Behind a robot's shoulder, cables climb a hollow post, whose back has an opening 36 mm wide. It needs a cover that fitters can take off to reach the harness. The cover keeps out dust and knocks and carries no load.

The seat is a pocket 0.8 mm deep and 60 mm wide, made of two flats. The upper one is vertical; the lower one runs forward and down, 48° from vertical. Take the line where they meet as datum. The pocket reaches 207 mm up from it and 89 mm down the slope; the opening in its floor reaches 195.6 mm up and 84.7 mm down. The post's own corner on that line is rounded to 4 mm.

M4 threads wait 24 mm each side of the middle: at 46.6 and 141.6 mm up, and at 48 mm down the slope. Indoor factory air; 500 a year.

Nothing loads this cover, so it is thin sheet: 1.52 mm DC01, laser cut, bent once by 48° and then painted, as bare DC01 rusts. One bent piece closes both flats without a joint at the corner, where two flat covers would leave a gap for dust.

It is 58 mm wide, which leaves 1 mm to each side of the pocket and laps the opening by 11 mm on each side. The legs are 205.6 and 88 mm long, just short of the pocket's ends; they lap the opening by 10 mm at the top and 3.3 mm at the foot. The inside bend radius equals the sheet's thickness, and the post's 4 mm corner stays clear of it. Six 4.5 mm holes give M4 screws 0.25 mm of play all round, enough for the scatter of a bent part.

The model, in build123d:

```python
"""Post cover, where it sits on the robot: x points forward and z up, from the floor under the shoulder's axis.

The line where the seat's two flats meet lies at x = -339.2, z = 298.4.
"""

import math
from collections import namedtuple
from build123d import *

SHEET = 1.52
PITCH = {3: 0.5, 4: 0.7, 5: 0.8, 6: 1, 8: 1.25, 10: 1.5, 12: 1.75}
CLEARANCE = {3: 3.4, 4: 4.5, 5: 5.5, 6: 6.6, 8: 9, 10: 11, 16: 18}
BRIDGE_BACK = 7.5  # the rear wall, tapped through for the covers' screws
BOX_REAR = -266
KNEE = (232, 298)
POST_REAR = -340
POST_COVER_WIDTH = 58
POST_COVER_TOP = 504
SEAT_DEPTH = 0.8  # of the seats for sheet covers


def sin(angle):
    return math.sin(math.radians(angle))


def cos(angle):
    return math.cos(math.radians(angle))


def tan(angle):
    return math.tan(math.radians(angle))


def rounded(corners, grow=0):
    """A polygon of anticlockwise (x, y) or (x, y, radius) corners, moved outward by grow."""
    points, pieces = [Vector(*c[:2]) for c in corners], []
    for k, corner in enumerate(corners):
        a, b = (points[k] - points[k - 1]).normalized(), (points[(k + 1) % len(points)] - points[k]).normalized()
        turn = math.degrees(math.atan2(a.cross(b).Z, a.dot(b)))
        outward = Vector(a.Y + b.Y, -a.X - b.X).normalized()
        tip = points[k] + outward * (grow / cos(turn / 2))
        radius = max(corner[2] + math.copysign(1, turn) * grow, 0.5) if len(corner) > 2 else 0
        run, bulge = radius * tan(abs(turn) / 2), radius * (1 / cos(turn / 2) - 1)
        pieces.append((tip - a * run, tip - outward * math.copysign(bulge, turn), tip + b * run, radius))
    edges = []
    for (start, middle, end, radius), following in zip(pieces, pieces[1:] + pieces[:1]):
        edges += [Edge.make_three_point_arc(start, middle, end)] if radius else []
        edges += [Edge.make_line(end, following[0])] if (following[0] - end).length > 1e-6 else []
    return Wire(edges)


def prism(outline, z0, z1, plane=Plane.XY):
    wire = outline if isinstance(outline, Wire) else Wire(outline) if isinstance(outline[0], Edge) else rounded(outline)
    return Solid.extrude(plane.offset(z0) * Face(wire), plane.z_dir * (z1 - z0))


def slab(corners, half):
    """A side profile in x and z, without draft."""
    return prism(corners, -half, half, Plane.XZ)


def turned(corners, x=0, y=0):
    """A profile in radius and z, revolved about an upright axis."""
    return Pos(x, y) * Solid.revolve(Plane.XZ * Face(rounded(corners)), 360, Axis.Z)


def facing(point, way):
    """The place whose z axis points along way."""
    return Plane(origin=point, z_dir=way).location


class Holes(namedtuple("Holes", "at way d depth thread through pitch sink", defaults=(False, False, None, 0))):
    """Like holes, from the points at along way. depth is that of the thread or of the full diameter; sink is a countersink's diameter."""

    @property
    def step(self):
        return self.pitch or PITCH[self.d]

    @property
    def drill(self):
        return round(self.d - self.step + 0.01, 1) if self.thread else self.d

    @property
    def drilled(self):
        return self.depth + (2 * self.step if self.thread and not self.through else 0)

    def rooms(self):
        r, core = self.d / 2, self.drill / 2
        mouth = [(self.sink / 2, -0.01), (self.sink / 2, 0), (r, self.sink / 2 - r)] if self.sink else [(r, -0.01)]
        pilot = [(core, self.depth), (core, self.drilled)] if self.drilled > self.depth else []
        tip = self.depth if self.through else self.drilled + core / tan(59)
        room = turned([(0, -0.01), *mouth, (r, self.depth), *pilot, (0, tip)])
        return [facing(point, self.way) * room for point in self.at]


def tapped(at, way, size, depth, **more):
    return Holes(at, way, size, depth, thread=True, **more)


def cleared(at, way, size, depth, **more):
    return Holes(at, way, CLEARANCE[size], depth, through=True, **more)


def rooms(*groups):
    return [room for group in groups for room in group.rooms()]


POST_SEAT = POST_REAR + SEAT_DEPTH
KNEE_ANGLE = math.degrees(math.atan2(BOX_REAR - POST_REAR, KNEE[1] - KNEE[0]))  # from upright
KNEE_WAY = Vector(-sin(KNEE_ANGLE), 0, cos(KNEE_ANGLE))
KNEE_IN = Vector(cos(KNEE_ANGLE), 0, sin(KNEE_ANGLE))
KNEE_CORNER = Vector(POST_SEAT, 0, KNEE[1] + SEAT_DEPTH * tan(KNEE_ANGLE / 2))
KNEE_COVER = 88  # length of the post cover's lower leg
POST_SCREW_Y = POST_COVER_WIDTH / 2 - 5
POST_SCREW_Z = (345, 440)
KNEE_SCREW = 48  # down the knee from its corner
BRIDGE_POST_HOLES = tapped([(POST_SEAT, side * POST_SCREW_Y, z) for z in POST_SCREW_Z for side in (-1, 1)], (1, 0, 0), 4, BRIDGE_BACK, through=True)
BRIDGE_KNEE_HOLES = tapped([tuple(KNEE_CORNER - KNEE_WAY * KNEE_SCREW + Vector(0, side * POST_SCREW_Y)) for side in (-1, 1)], tuple(KNEE_IN), 4, BRIDGE_BACK, through=True)


def folded(inner, thickness):
    """The section of bent sheet, from the corners of one face; its other face lies to the left."""
    points = [Vector(*p) for p in inner]
    ways = [(b - a).normalized() for a, b in zip(points, points[1:])]
    left = [Vector(-w.Y, w.X) for w in ways]
    near, far = [tuple(points[0])[:2]], [tuple(points[0] + left[0] * thickness)[:2]]
    for point, a, b, turn in zip(points[1:], left, left[1:], (u.cross(v).Z for u, v in zip(ways, ways[1:]))):
        radii = (2 * thickness, thickness) if turn > 0 else (thickness, 2 * thickness)
        near.append((point.X, point.Y, radii[0]))
        far.append((*tuple(point + (a + b) * thickness / (1 + a.dot(b)))[:2], radii[1]))
    return near + [tuple(points[-1])[:2], tuple(points[-1] + left[-1] * thickness)[:2]] + far[::-1]


low = KNEE_CORNER - KNEE_WAY * KNEE_COVER
holes = [cleared(group.at, tuple(-Vector(group.way)), 4, SHEET + 0.1) for group in (BRIDGE_POST_HOLES, BRIDGE_KNEE_HOLES)]
with BuildPart() as cover:
    add(slab(folded([(low.X, low.Z), (POST_SEAT, KNEE_CORNER.Z), (POST_SEAT, POST_COVER_TOP)], SHEET), POST_COVER_WIDTH / 2))
    add(rooms(*holes), mode=Mode.SUBTRACT)

result = cover.part
```
